This shaft drives the strain wave reducer of a robot's forearm roll, while an 18 mm cable tube that doesn't turn with it passes right through. Measured from the reducer's mounting face, positive into the reducer, the wave generator has a 26 mm bore with a flat and sits from 19 to 26 mm. A lip seal for a 25 mm shaft runs from 27 to 31 mm. Two bearings of 25 mm bore and 7 mm width lie at -7 to 0 and at -96 to -89 mm. Behind the second sits a belt pulley of 24 mm bore, with a 2 mm keyway and an M3 set screw, gripping 9 mm of shaft. The shaft turns at up to 4,700 rpm with peaks of 1.2 N m, in grease at the reducer end.

Everything is threaded over a tube that doesn't turn with the shaft, so the bore comes first: 20 mm leaves 1 mm all round the cable tube. The outside then steps to suit each neighbour. A 28.5 mm collar from 0 to 19 mm stops the front bearing on one side and the wave generator on the other.

Between the bearing seats the shaft drops to 24.5 mm, so the front bearing, which comes on from the pulley end, slides freely between them. The pulley end is 24 mm, with a 2 mm keyseat and a flat opposite for the set screw. The keyseat leaves 0.8 mm of wall, which is thin, but 1.2 N m puts only about 2 MPa of shear in it.

It is turned from drawn 42CrMo4 tube, 136.5 mm long, hardened because a seal lip runs on it, and ground on the fits.

The seal is pushed over the reducer end unseen, lip first, and the free lip is about 1 mm smaller than the shaft. A plain 0.3 mm chamfer would go down only to 24.4 mm, and its edge could catch the lip and fold it back. So the end has a smooth lead-in at 30° to the axis, 2.2 mm long and down to 22.5 mm; that starts at 29.3 mm, clear of the lip's track at about 28 mm.

The model, in CadQuery:

```python
"""J4 hollow shaft."""

import cadquery as cq

SLIP, TIGHT, SNUG = 0.04, 0.02, 0.01  # play of a pilot; interference of a pressed seat, and of an inner or a small outer bearing ring
KEY = (2, 6, 1.2)  # DIN 6885 A: width and height, length, depth of the seat; the hollow shafts take the smallest
FLAT = 0.5
J4_TUBE_D = 18
EDGE = 0.3


def contour(steps, way):
    """The (radius, z) corners of a stepped outside (way 1) or bore (way -1), with a chamfer on each open edge."""
    points = []
    for k, (d, *ends) in enumerate(steps):
        for z, other, inward in zip(ends, (k - 1, k + 1), (1, -1)):
            drop = way * (d - steps[other][0]) / 2 if 0 <= other < len(steps) else 1
            edge = min(EDGE, drop / 2)
            points += [(d / 2 - way * edge, z), (d / 2, z + inward * edge)][::inward] if drop > 0 else [(d / 2, z)]
    return points


def flat(d, start, end):
    """The flat on a shaft's step, toward x."""
    return (
        cq.Workplane("YZ", origin=(d / 2 - FLAT, 0, (start + end) / 2))
        .rect(16, end - start)
        .extrude(2 * FLAT)
    )


def keyseat(d, z):
    """Toward -x of a shaft, opposite its flat."""
    width, length, depth = KEY
    return cq.Workplane("YZ", origin=(-d / 2, 0, z)).slot2D(length, width, 90).extrude(depth)


PULLEY_KEY = -100.5  # along the shaft
OUTSIDE = [
    (24 - SLIP / 2, -105, -95.5),
    (25 + SNUG, -95.5, -89),
    (24.5, -89, -7),
    (25 + SNUG, -7, 0),
    (28.5, 0, 19),
    (26 + 2 * TIGHT, 19, 26),
    (25 + SNUG, 26, 31.5),
]
INSIDE = [(J4_TUBE_D + 2, -105, 31.5)]
LIP_LEAD_IN = (22.5, 2.2)  # end diameter and length of the smooth cone, at 30 degrees to the axis, by which the seal's lip comes on

outside = contour(OUTSIDE, 1)
d, _, end = OUTSIDE[-1]
outside[-2:] = [(d / 2, end - LIP_LEAD_IN[1]), (LIP_LEAD_IN[0] / 2, end)]  # in place of the plain chamfer
inside = contour(INSIDE, -1)

result = (
    cq.Workplane("XZ")
    .polyline(outside + inside[::-1])
    .close()
    .revolve(360, (0, 0, 0), (0, 1, 0))
    .cut(flat(24, -105, -97))
    .cut(keyseat(24, PULLEY_KEY))
    .cut(flat(26, 19, 26))
)
```
